- Job: hold a racing quadcopter's battery, which the pilot slides in from the tail and changes by hand.
- Datum: middle of the motors, top of the 1.5 thick truss; x left, y aft, z up, in mm.
- Pack: 16.5 wide, y -25.2 to 38.8, z 0.5 to 12.5, on a 0.5 thick rubber pad glued to the truss. Another part stops its nose.
- Its balance plug, 7.8 x 6.8 x 3.6, must be parked on top near the tail.
- Truss openings for location: slots 3 wide ending round (±13, 0), and a 2.1 hole at (0, 40.3).
- M1.6 screws at (±13.3, 35.8), each in a metal spacer 3.0 across and 3.0 high, which takes the clamping.
- Guards rest round those spacers at z 2.3, on soles 5.2 across. Elsewhere their underside begins at x 9.7, is at z 4.2 at x 10.7 and falls 25 degrees outward; they can hold the cradle down.
- Crash load from the pack: 13 N upward or aft.
- Yearly need: 6,000.

The pack has to go in by hand yet stay put at 13 N, so the cradle itself is the spring. I mould it in polyurethane, which can stretch for every pack.

A bridge 5.6 mm wide and 1.4 mm thick crosses the pack near its middle, drawn 0.7 mm below its top. Its mouth opens at 25 degrees toward the tail, where the bridge thins to about 0.5 mm. Thrown upward, the pack loads the two legs with 13 / (2 x 1.1 x 5.6) = 1.1 MPa. Wedges at their feet lie under the guards, which hold them down.

Behind the pack a sill stands 1.2 mm above its underside, with a ramp to slide over. A rear hoop squeezes the balance plug by 0.5 mm, and so keeps the tail down in front of the sill.

Walls stand 16.7 mm apart at the top and open downward by 1.5 degrees, so that the core can leave the tunnel. Three pegs locate the cradle, and eyes take the spacers.

The model, in build123d:

```python
"""Battery cradle."""

import functools
import math
from build123d import *

FRONT_SCREW, REAR_SCREW = (9.8, -30.6), (13.3, 35.8)
PIN_HOLE = 2.1
CROSS_SLOT = (5, 13, 3)
SILL_PEG = (0, 40.3)
PEG_L = 1.3
DROOP, WING_AT, GUARD_T = 25, (19, 3), 2.4
POST_TOPS = {FRONT_SCREW: 3.9, REAR_SCREW: 2.3}  # level seats of the guards
SOLE_D = 5.2
SPIGOT_D = 3
PACK_TOP = 12.5
PACK_FRONT = -25.2
PACK_L = 64
STRAP_T, SQUEEZE, PLUG_SQUEEZE = 1.4, 0.7, 0.5
PAD_T = 0.5
BRIDGE_W, WEDGE_OUT = 5.6, 14.6
LEAD_IN, FLARE = 25, 0.9  # the slope of the bridge's mouth and of the sill's ramp; how far the mouth opens
WALL_IN, WALL_OUT = 8.35, 9.45
RAIL_H = 1.6
SILL_H, SILL_TOP, END_PLAY = 1.2, 0.7, 0.15  # the pack rides over the sill and drops in front of it; lift its tail to pull it out
WALL_FRONT, HOOP_FRONT, HOOP_BACK = 20, 34, 36.8
BALANCE_PLUG = (7.8, 6.8, 3.6)
POST_R = 3.1
DRAFT = 1.5
COS, SIN, TAN = (f(math.radians(DROOP)) for f in (math.cos, math.sin, math.tan))
SLOPE = math.tan(math.radians(DRAFT))
RAMP = math.tan(math.radians(LEAD_IN))
PACK_BACK = PACK_FRONT + PACK_L
HOOP_ROOF = PACK_TOP + BALANCE_PLUG[2] - PLUG_SQUEEZE
ON_FLOOR = (Align.CENTER, Align.CENTER, Align.MIN)


def both(point):
    return [point, (-point[0], *point[1:])]


def wing_z(x):
    """Height of a guard's upper face."""
    return WING_AT[1] - (abs(x) - WING_AT[0]) * TAN


def under_wing(x):
    return wing_z(x) - GUARD_T / COS


def rounded(corners):
    """A polygon of (x, y, radius)."""
    with BuildSketch() as outline:
        Polygon(*[c[:2] for c in corners], align=None)
        for x, y, r in corners:
            if r:
                fillet(outline.vertices().sort_by_distance((x, y, 0))[0], r)
    face = outline.sketch.face()
    return face if face.normal_at().Z > 0 else -face


def mirrored(half):
    """A section that is symmetric about its upright axis, from the corners of one half."""
    return half + [(-x, *rest) for x, *rest in reversed(half)]


def along_y(corners, y0, y1):
    """The prism of a section (x, z, radius) from y0 to y1."""
    return Solid.extrude(Plane.XZ.offset(-y1) * rounded(corners), (0, y0 - y1, 0))


def along_x(corners, x0, x1):
    """The prism of a section (y, z, radius) from x0 to x1."""
    return Solid.extrude(Plane.YZ.offset(x0) * rounded(corners), (x1 - x0, 0, 0))


def drafted_slab(y0, y1, height=20):
    """All between y0 and y1 above the truss, narrowing upward."""
    return along_x([(y0, 0, 0), (y1, 0, 0), (y1 - SLOPE * height, height, 0), (y0 + SLOPE * height, height, 0)], -30, 30)


def turned(profile):
    """A ring or shaft about z from its (r, z) corners."""
    with BuildPart() as part:
        with BuildSketch(Plane.XZ):
            Polygon(*profile, align=None)
        revolve(axis=Axis.Z)
    return part.part


def peg(at, hole):
    """A pilot that hangs from the truss's upper face into a hole of it, with 0.2 of play and a lead-in."""
    r = hole / 2 - 0.1
    return Pos(*at) * turned([(0, 0), (r, 0), (r - SLOPE, 0.3 - PEG_L), (r - 0.3, -PEG_L), (0, -PEG_L)])


def below_guards(y0, y1):
    """The room under both guards."""
    return along_y(mirrored([(18, 0, 0), (18, under_wing(18), 0), (5, under_wing(5), 0)]), y0, y1)


def posts(screw):
    with BuildPart() as pair:
        with Locations(*both(screw)):
            Cone(POST_R, POST_R - 8 * SLOPE, 8, align=ON_FLOOR)
        add(below_guards(screw[1] - 5, screw[1] + 5), mode=Mode.INTERSECT)
    return pair.part


def sole_rooms(screw):
    """Level seats on a pair of posts, for the guards' soles."""
    with BuildPart() as room:
        with BuildSketch(Plane.XY.offset(POST_TOPS[screw])) as plan:
            with Locations((screw[0] - SOLE_D / 2 / COS - 0.1, screw[1])):
                Rectangle(3 * POST_R, 2 * POST_R, align=(Align.MIN, Align.CENTER))
            chamfer(plan.vertices().group_by(Axis.X)[0].sort_by(Axis.Y)[0], 1.6)
        extrude(amount=3, taper=-DRAFT)
    return [room.part, room.part.mirror(Plane.YZ)]


def pack_room(y0, y1, roof):
    """The pack's tunnel under a roof, which is given by the corners of its half."""
    return along_y(mirrored([(WALL_IN + (PACK_TOP + 2) * SLOPE, -2, 0), *roof]), y0, y1)


def bridge_room():
    """Drawn tight on the pack, with a mouth that opens toward the tail."""
    roof, mouth = PACK_TOP - SQUEEZE, BRIDGE_W / 2 - FLARE / RAMP
    with BuildPart() as room:
        add(pack_room(-10, 10, [(WALL_IN, roof + 3, 0)]))
        add(along_x([(-10, -2, 0), (10, -2, 0), (10, roof + (10 - mouth) * RAMP, 0), (mouth, roof, 0), (-10, roof, 0)], -15, 15), mode=Mode.INTERSECT)
        fillet(room.edges().filter_by(lambda e: abs(e.center().X) > 5 and e.bounding_box().min.Z > 0), 1.2)
    return room.part


@functools.cache
def cradle_skin():
    """The cradle before the pack's tunnel is taken out."""
    foot, top = WALL_OUT + PACK_TOP * SLOPE, HOOP_ROOF + STRAP_T - 0.2
    with BuildPart() as skin:
        wedge = [(WEDGE_OUT + 0.2, 0, 0), (WEDGE_OUT, under_wing(WEDGE_OUT), 0), (WALL_OUT + 0.2, under_wing(WALL_OUT + 0.2), 0)]
        add(along_y(mirrored([*wedge, (WALL_OUT, PACK_TOP - SQUEEZE + STRAP_T, 2.2)]), -5, 5) & drafted_slab(-BRIDGE_W / 2 - 0.3, BRIDGE_W / 2 + 0.3))
        add(along_y(mirrored([(foot, 0, 0), (foot - RAIL_H * SLOPE, RAIL_H, 0)]), 0, PACK_BACK + END_PLAY + SILL_TOP))
        with BuildPart():
            add(along_y(mirrored([(foot, 0, 0), (WALL_OUT, PACK_TOP + 1, 2.7), (4.7, top, 6.3)]), WALL_FRONT - 1, HOOP_BACK + 2))
            add(along_x([(WALL_FRONT - 0.4, 0, 0), (HOOP_BACK + 0.5, 0, 0), (HOOP_BACK, top + 1, 0), (HOOP_FRONT, top + 1, 0),
                         (HOOP_FRONT - 0.2, PACK_TOP - 0.5, 0.8), (WALL_FRONT, PACK_TOP - 0.5, 1)], -30, 30), mode=Mode.INTERSECT)
        add(posts(REAR_SCREW))
        add(below_guards(0, 50) & drafted_slab(REAR_SCREW[1] - 2.6, REAR_SCREW[1] + 2.6) & Solid.make_box(2 * REAR_SCREW[0], 50, 10, Plane((-REAR_SCREW[0], 0, 0))))
        add(sole_rooms(REAR_SCREW), mode=Mode.SUBTRACT)
    return skin.part


def sill():
    """Across the tail: square toward the pack, a ramp behind."""
    face, top, foot = PACK_BACK + END_PLAY, PAD_T + SILL_H, WALL_OUT + PACK_TOP * SLOPE
    toe = face + SILL_TOP + (SILL_H - 0.2) / RAMP
    return along_x([(face, 0, 0), (toe, 0, 0), (toe, PAD_T + 0.2, 0), (face + SILL_TOP, top, 0), (face + top * SLOPE, top, 0)], -foot, foot)


with BuildPart() as cradle:
    add(cradle_skin())
    add([bridge_room(), pack_room(10, 45, [(WALL_IN, PACK_TOP + 0.5, 1.5), (4.2, HOOP_ROOF, 5)])], mode=Mode.SUBTRACT)
    add([sill(), peg(SILL_PEG, PIN_HOLE), *[peg(at, CROSS_SLOT[2]) for at in both((CROSS_SLOT[1], 0))]])
    with Locations(*both(REAR_SCREW)):  # eyes for the spacers, which keep the screws' load off the soft posts
        Cone(SPIGOT_D / 2 + 0.05, SPIGOT_D / 2 - 0.05, 4, align=ON_FLOOR, mode=Mode.SUBTRACT)

result = cradle.part
```
